- Job: hold the shape of a hollow control surface, and pass hinge and drive loads into its 0.8 mm skin.
- Inside, the skin has a nose radius of 37.2 mm about the hinge axis (datum). Two flat sides follow and converge at 8.3° each to a welded edge 257 mm behind the axis.
- At each hinge two of these parts stand 11.6 mm apart, with a bearing between them. An 8 mm shoulder screw on the axis joins them. The pair takes up to 2.4 kN.
- At the drive horn two of them are bonded to the horn's faces and share 250 N·m. A pushrod brings it, pulling along the chord with 2.4 kN, 105 mm off the axis.
- Others close the ends.
- All go in from the open ends of the finished skin.
- One shape should serve every place: 960 a year.

One flat outline for hinge, horn and end places suits laser cutting, and 960 a year makes the common part worth having. It is 3 mm 7075-T6 plate.

The outline follows the skin with 0.1 mm left for adhesive, so the nose radius is 37.1 mm. The tail stops about 20 mm short of the skin's end, clear of the weld, where it is still 6 mm thick.

The horn case sizes the bond. Each rib passes 125 N·m into the skin round an area of about 11,700 mm². That is 125,000 / (2 × 11,700) = 5.3 N/mm. Each also passes on half of the pushrod's pull, 1.2 kN, through two flat sides 234 mm long: 1,200 / (2 × 234) = 2.6 N/mm. On the pushrod's side the two add up to 7.9 N/mm, or 2.6 MPa on a 3 mm edge.

At a hinge each rib takes 1.2 kN on its 8 mm hole: 1,200 / (8 × 3) = 50 MPa. That hole is reamed, since play there would let the surface rattle. The ribs at horn and ends keep the same hole. Only the horn rib beside the middle hinge needs it: the tip of that hinge's screw reaches 1.8 mm into it.

The part in CadQuery (millimetres):

```python
"""Elevon rib."""

import math
import cadquery as cq


def polar(radius, angle):
    return radius * math.cos(math.radians(angle)), radius * math.sin(math.radians(angle))


SKIN = 0.8
BOND = 0.1  # bond line under the skins
ROOT_Y = 2640
ROOT_TRAIL = 5600  # trailing edge x at the wing's root
TIP_Y = 5725
TIP_TRAIL = 6905  # trailing edge x at the tip
SURFACE_CHORD = 280
ELEVON_NOSE = 38
HINGE_PIN = 8
SURFACE_RIB_T = 3

# The hinge line runs parallel to the trailing edge; the rib stands square to it.
SWEEP = math.atan2(TIP_TRAIL - ROOT_TRAIL, TIP_Y - ROOT_Y)
ELEVON_CHORD = round(SURFACE_CHORD * math.cos(SWEEP))


def wedge(nose, chord):
    """A control surface is one sheet rolled round its nose: half of its wedge angle, and the length of a flat side."""
    half = math.asin((nose - SKIN) / chord)
    return math.degrees(half), chord * math.cos(half) - 1


half, side = wedge(ELEVON_NOSE, ELEVON_CHORD)
radius = ELEVON_NOSE - SKIN - BOND
nose_x, nose_y = polar(radius, 90 - half)
run, drop = polar(side - 20, half)
thickness = SURFACE_RIB_T

result = (
    cq.Workplane("XY")
    .moveTo(nose_x, nose_y)
    .threePointArc((-radius, 0), (nose_x, -nose_y))
    .lineTo(nose_x + run, -nose_y + drop)
    .lineTo(nose_x + run, nose_y - drop)
    .close()
    .moveTo(0, 0)
    .circle(HINGE_PIN / 2)
    .extrude(thickness / 2, both=True)
)
```
